When a drone's arm is locked for flight, a lever pulls the joint shut through a pair of members, one on each side of it. This is one of the pair.

- It joins two parallel pins, 4.02 mm in diameter, whose axes are 69.2 mm apart with the lever shut.
- It must turn freely on the first pin and sit tight on the second, which turns in the lever.
- The pair together pulls with 540 N when shut, and 580 N as the lever passes dead centre.
- A screw at the first pin trims the pair's pull, but cannot make up for one of the two being longer.
- It works outdoors, with dust and no grease, a few times a day.

Yearly need: 2,400 pieces.

Each link takes half of the 580 N, so 290 N in plain tension. A flat strip of 2 mm 7075 does that with ease: the 6 mm waist sees 24 MPa, and the eyes, 9 mm across with a 4.1 mm hole, see 30 MPa beside the hole.

The two of a pair must be equally long. Under its share of the pull a link stretches by only about 0.02 mm, so a difference of 0.1 mm would leave the longer one slack or set the pins askew. The laser therefore cuts the outline with both holes undersize, and a jig drills and reams them to their distance of 69.2 mm.

One hole is 4.1 mm, to turn on its pin, and the other 4.0 mm, 0.02 mm under its pin, to grip. Waist and eyes meet in 6 mm radii. Anodising protects the turning hole, which runs dry in dust.

CAD program (CadQuery, mm):

```python
"""Fold link."""

import math
import cadquery as cq

LINK_FOOT = (-5, -31)
LINK_HEAD = (64, -26)
LINK_L = math.dist(LINK_FOOT, LINK_HEAD)
LINK_T = 2
LINK_EYE = 4.5
LINK_W = 6
LINK_PIN_D = 4

link = (
    cq.Workplane("XY")
    .rect(LINK_L, LINK_W, centered=(False, True))
    .extrude(LINK_T)
    .pushPoints([(0, 0), (LINK_L, 0)])
    .circle(LINK_EYE)
    .extrude(LINK_T)
)
link = (
    link.edges("|Z")
    .filter(lambda e: abs(abs(e.Center().y) - LINK_W / 2) < 0.01)
    .fillet(6)
)

# it turns on the foot pin, and grips the head pin
link = (
    link.faces(">Z")
    .workplane(origin=(0, 0, 0))
    .pushPoints([(0, 0)])
    .hole(LINK_PIN_D + 0.1)
    .pushPoints([(LINK_L, 0)])
    .hole(LINK_PIN_D)
)

result = link
```
